- Closes the middle opening in the top of a survey aircraft's pod. Under it lie the wing screws and avionics, so it comes off at every rigging.
- Opening: 200 mm long, 134 mm wide, corner radius 18 mm.
- The outer face continues the shell, which is 1.2 mm thick. Its crown falls from 90 to 86 mm above the boom's axis, front to rear, and the sides lie 15 to 18 mm lower.
- A lip round the opening reaches 7 mm inward, 1.35 mm below the outer face.
- Two M3 threads lie on the centreline, 10 mm in from the front and rear edges. Each starts 3.6 mm below the outer face, in a well 12.6 mm across.
- Load: suction of 515 Pa at 29 m/s, about 14 N in all.
- Outdoor use in full sun; 100 a year.

Two screws on the centreline must hold a curved panel whose sides have no fastening, against 14 N of suction. I make it 1.2 mm thick, flush with the shell, and put three cross ribs under it, 6 mm deep and 1.2 mm wide. They stop the sides from lifting. They end 8 mm inside the opening's edge, so they pass the 7 mm lip.

A 0.6 mm gap all round lets it drop in without rubbing the paint. At each screw a 10 mm boss reaches down 3.6 mm and lands on the thread's seat, so tightening does not bend the skin. The head sinks 2 mm into a 6.6 mm seat. A notch 28 mm wide and 2.5 mm deep in the rear edge gives a thumbnail a hold.

Ribs, bosses and a double curve in one thin piece, at 100 a year, suit sintered PA12 without a mould. It is painted against the sun.

CAD program (FreeCAD, mm):

```python
"""Centre hatch."""

import math

import FreeCAD as App
import Part
from FreeCAD import Vector

SIDES = (1, -1)  # right, left
M3_CLEAR = 3.4
POD = [(40, 29, 55, 0, 2, 2, 28), (50, 43, 63, -21, 2.2, 2.2, 26), (85, 61, 78, -52, 2.5, 2.4, 20), (140, 75, 87, -73, 2.8, 2.6, 10),
       (206, 83, 91, -80, 3, 2.7, 0), (300, 89, 92, -86, 3.1, 2.8, 0), (415, 91, 91, -108, 3.2, 3, 0), (560, 88, 88, -128, 3.2, 3.2, 0),
       (700, 85, 86, -133, 3.2, 3.4, 0), (772, 83, 82, -126, 3.2, 3.3, 0), (830, 76, 77, -97, 3.1, 3, 0), (870, 71, 73, -79, 3.1, 2.8, 0),
       (970, 55, 57, -56, 2.8, 2.6, 0), (1050, 35, 37, -36, 2.4, 2.3, 0), (1106, 20, 20, -20, 2, 2, 0)]
SEAM_X = 206
POD_END = POD[-1][0]
POD_WALL = 1.2
DRAFT = 3
POD_STATIONS = tuple(range(SEAM_X, POD_END + 1, 25))
HATCH = (486, 686, 67, 18)  # front, rear, half width, corner radius
HATCH_GAP = 0.6
LEDGE = 7
LEDGE_FOOT = 52
HATCH_SCREW, HATCH_SEAT, HATCH_FOOT = 10, 2, 3.6  # from the edge; depth of the head's seat and of the boss
THUMB_NOTCH = (28, 2.5)  # in the centre hatch's rear edge
HATCH_RIB, HATCH_RIBS = 6, (512, 586, 660)  # depth; x


def sin(angle):
    return math.sin(math.radians(angle))


def cos(angle):
    return math.cos(math.radians(angle))


def tan(angle):
    return math.tan(math.radians(angle))


def boss(place, d, z0, z1):
    """A round feature along the normal of a place on the skin."""
    point, normal = place
    return Part.makeCylinder(d / 2, z1 - z0, point + normal * z0, normal)


def through(rows, x):
    """The row at x, on curves that pass through the rows and never overshoot them."""
    k = min(max(sum(r[0] <= x for r in rows) - 1, 0), len(rows) - 2)
    rates = [[(v - u) / (b[0] - a[0]) for u, v in zip(a, b)] for a, b in zip(rows, rows[1:])]
    slopes = [rates[0], *([2 * p * q / (p + q) if p * q > 0 else 0 for p, q in zip(a, b)] for a, b in zip(rates, rates[1:])), rates[-1]]
    h = rows[k + 1][0] - rows[k][0]
    t = (x - rows[k][0]) / h
    return [(1 + 2 * t) * (1 - t) ** 2 * a + t * (1 - t) ** 2 * h * p + t * t * (3 - 2 * t) * b + t * t * (t - 1) * h * q
            for a, b, p, q in zip(rows[k], rows[k + 1], slopes[k], slopes[k + 1])]


def spline(points, start, end):
    """The cubic curve through evenly timed points, with the given end tangents."""
    last = len(points) - 1
    poles = [points[0], points[0] + start * (1 / 3), *points[1:-1], points[-1] - end * (1 / 3), points[-1]]
    for _ in range(60):
        for k in range(1, last):
            a = 3 if k == 1 else 2
            b = 3 if k == last - 1 else 2
            poles[k + 1] = (points[k] * 12 - poles[k] * a - poles[k + 2] * b) * (1 / (12 - a - b))
    curve = Part.BSplineCurve()
    curve.buildFromPolesMultsKnots(poles, [4] + [1] * (last - 1) + [4], [float(k) for k in range(last + 1)], False, 3)
    return curve.toShape()


def pod_arch(x, inset=0):
    """The upper half of the section at x, inset under the skin; drawn right to left."""
    row, ahead, behind = (through(POD, x + step) for step in (0, -1, 1))
    half, high = (row[i] - inset * math.hypot(1, (behind[i] - ahead[i]) / 2) for i in (1, 2))
    power = row[4]
    lean = tan(DRAFT) * high
    turns = [k * 0.9 for k in range(201)]
    rise = [sin(t) ** (2 / power) if 0 < k < 200 else 0 for k, t in enumerate(turns)]
    fine = [((half - lean * r) * math.copysign(abs(cos(t)) ** (2 / power), cos(t)), high * r) for t, r in zip(turns, rise)]
    run = [0]
    for a, b in zip(fine, fine[1:]):
        run.append(run[-1] + math.dist(a, b))
    points = [Vector(x, *fine[0])]
    for k in range(1, 12):
        s = run[-1] * k / 12
        i = sum(r <= s for r in run) - 1
        t = (s - run[i]) / (run[i + 1] - run[i])
        points.append(Vector(x, *(u + (v - u) * t for u, v in zip(fine[i], fine[i + 1]))))
    points.append(Vector(x, *fine[-1]))
    ways = [Vector(0, -lean, way * high).normalize() * (run[-1] / 12) for way in SIDES]
    return spline(points, *ways)


def pod_section(x, outer, inner):
    """The outline at x of the upper half shell between two depths under the skin."""
    a, b = pod_arch(x, outer), pod_arch(x, inner)
    rims = [Part.makeLine(a.Vertexes[-1].Point, b.Vertexes[-1].Point), Part.makeLine(b.Vertexes[0].Point, a.Vertexes[0].Point)]
    return Part.Wire([a, rims[0], b, rims[1]])


def pod_skin(outer=0, inner=POD_WALL):
    """A half shell between two depths under the skin."""
    return Part.makeLoft([pod_section(x, outer, inner) for x in POD_STATIONS], True, False, False, 8)


def on_crown(x):
    """The place on the pod's top line, with the normal out of the skin."""
    ahead, z, behind = (through(POD, x + step)[2] for step in (-1, 0, 1))
    return Vector(x, 0, z), Vector(ahead - behind, 0, 2).normalize()


def hatch_room(grow=0):
    """The prism that a hatch's outline cuts from the pod."""
    front, rear, wide, radius = HATCH
    room = Part.makeBox(rear - front + 2 * grow, 2 * (wide + grow), 100, Vector(front - grow, -wide - grow, 15))
    corners = [e for e in room.Edges if e.BoundBox.ZLength > 99]
    return room.makeFillet(radius + grow, corners)


def hatch():
    """A flush panel with a sunk screw at each end; ribs keep the airflow from lifting its sides."""
    rib_room = hatch_room(-LEDGE - 1)
    ribs = []
    for x in HATCH_RIBS:
        face = Part.Face(pod_section(x, POD_WALL / 2, POD_WALL + HATCH_RIB))
        ahead, behind = (face.extrude(Vector(way * POD_WALL / 2, 0, 0)) for way in SIDES)
        ribs.append(ahead.fuse(behind).removeSplitter().common(rib_room))
    screws = [on_crown(HATCH[0] + HATCH_SCREW), on_crown(HATCH[1] - HATCH_SCREW)]
    panel = pod_skin().common(hatch_room(-HATCH_GAP))
    panel = panel.multiFuse(ribs + [boss(place, 10, -HATCH_FOOT, -0.6) for place in screws]).removeSplitter()
    for place in screws:
        panel = panel.cut(boss(place, 6.6, -HATCH_SEAT, 2))
        panel = panel.cut(boss(place, M3_CLEAR, -HATCH_FOOT, 0))
    return panel


x, r = HATCH[1] - HATCH_GAP, THUMB_NOTCH[1]
y, z = THUMB_NOTCH[0] / 2 - r, LEDGE_FOOT
notch = Part.Wire([
    Part.Arc(Vector(x + r, y, z), Vector(x, y + r, z), Vector(x - r, y, z)).toShape(),
    Part.makeLine(Vector(x - r, y, z), Vector(x - r, -y, z)),
    Part.Arc(Vector(x - r, -y, z), Vector(x, -y - r, z), Vector(x + r, -y, z)).toShape(),
    Part.makeLine(Vector(x + r, -y, z), Vector(x + r, y, z)),
])
panel = hatch().cut(Part.Face(notch).extrude(Vector(0, 0, 50)))

result = panel
Part.show(result)
```
